We need the tread for a driven and steered wheel on an indoor vehicle. It goes on a steel rim 156 mm in diameter and 68 wide, knurled, with five grooves round it. The grooves are 4.2 wide and 0.8 deep, 12 mm apart, the middle one at mid-width. The axle stands 102.5 mm above the floor, and a casting arches over the wheel at 106.5 mm radius.

It carries 6.9 kN at up to 1.1 m/s, scrubs on the spot when steering, and passes up to 227 N m when the brake holds. It shouldn't sink more than 3 mm. The rim is kept when the tread wears out, so a new one must go on without special tooling. We have an oven that reaches 200 °C and a lathe, but our moulder takes nothing over 8 mm thick. Yearly need is 600, plus spares.

The axle height makes the tread 205 mm in diameter, which leaves 24.4 mm of thickness over the rim, three times what the moulder takes. It is turned from cast polyurethane tube instead. At 93 Shore A it should sink about 2 mm under load, to be tested.

The bore is 156.2 mm, leaving 0.1 mm all round for adhesive. Five ribs, 4 mm wide and 0.8 high, sit in the rim's grooves and stop the tread from walking sideways as it scrubs. At 100 °C the 154.6 mm ribs grow by nearly 2 mm and pass over the rim, so it slides on and shrinks into place. The outer flanks of the end ribs are sloped as a lead-in.

Holding 227 N m puts 2.9 kN on 33,300 mm² of bond, or 0.09 MPa on average. The force comes in at the floor, though: if only the bond over the contact patch took it, about 40 x 68 mm at 2 mm of sink, that would be 1.1 MPa. A two-part structural polyurethane adhesive holds several times that. The outer edges are rounded to 3.5 mm, so they don't tear when the wheel turns on the spot.

The part in build123d (millimetres):

```python
"""Tyre."""

import math
from typing import NamedTuple
from build123d import *

class Groove(NamedTuple):
    """A turned groove in a round face of diameter `face`, down to `floor`, from z = low on."""
    face: float
    floor: float
    low: float
    width: float


WHEEL_D, WHEEL_W, TREAD_EDGE = 205, 68, 3.5
RIM_D = 156
RIM_HALF = WHEEL_W / 2
RIB_D, RIB_W, RIBS, BOND_LINE = RIM_D - 1.4, 4, range(-24, 25, 12), 0.1  # the tread's ribs lie in grooves of the rim, whose knurl keys the adhesive
TYRE_OUTSIDE, TYRE_BORE = [(WHEEL_D, -RIM_HALF), (WHEEL_D, RIM_HALF)], RIM_D + 2 * BOND_LINE
TYRE_SIDE = [(RIB_D, RIBS[-1] + RIB_W / 4), (TYRE_BORE, RIBS[-1] + RIB_W / 2), (TYRE_BORE, RIM_HALF, 0.5)]
TYRE_INSIDE = [(d, -z, *edge) for d, z, *edge in reversed(TYRE_SIDE)] + TYRE_SIDE
TYRE_GROOVES = [Groove(RIB_D, TYRE_BORE, z + RIB_W / 2, RIBS.step - RIB_W) for z in RIBS[:-1]]


def chamfered(corners):
    """The (radius, z) points of a closed half section whose corners are (diameter, z[, chamfer])."""
    points, out = [Vector(c[0] / 2, c[1]) for c in corners], []
    for k, (corner, p) in enumerate(zip(corners, points)):
        ends = [p + (q - p).normalized() * corner[2] for q in (points[k - 1], points[(k + 1) % len(points)])] if len(corner) > 2 else [p]
        out += [(e.X, e.Y) for e in ends]
    return out


def half_section(outside, inside=None):
    inside = inside or [(0, outside[0][1]), (0, outside[-1][1])]
    with BuildSketch(Plane.XZ) as section:
        Polygon(*chamfered(outside + inside[::-1]), align=None)
    return section.sketch


def band(d0, d1, z0, z1):
    """The half section of a plain ring."""
    return half_section([(max(d0, d1), z0), (max(d0, d1), z1)], [(min(d0, d1), z0), (min(d0, d1), z1)])


def cut_grooves(*grooves):
    for g in grooves:
        revolve(band(g.floor, g.face + math.copysign(0.2, g.face - g.floor), g.low, g.low + g.width), Axis.Z, mode=Mode.SUBTRACT)


with BuildPart() as tyre:
    revolve(half_section(TYRE_OUTSIDE, TYRE_INSIDE), Axis.Z)
    fillet(tyre.edges().filter_by(GeomType.CIRCLE).group_by(SortBy.RADIUS)[-1], TREAD_EDGE)
    cut_grooves(*TYRE_GROOVES)

result = tyre.part
```
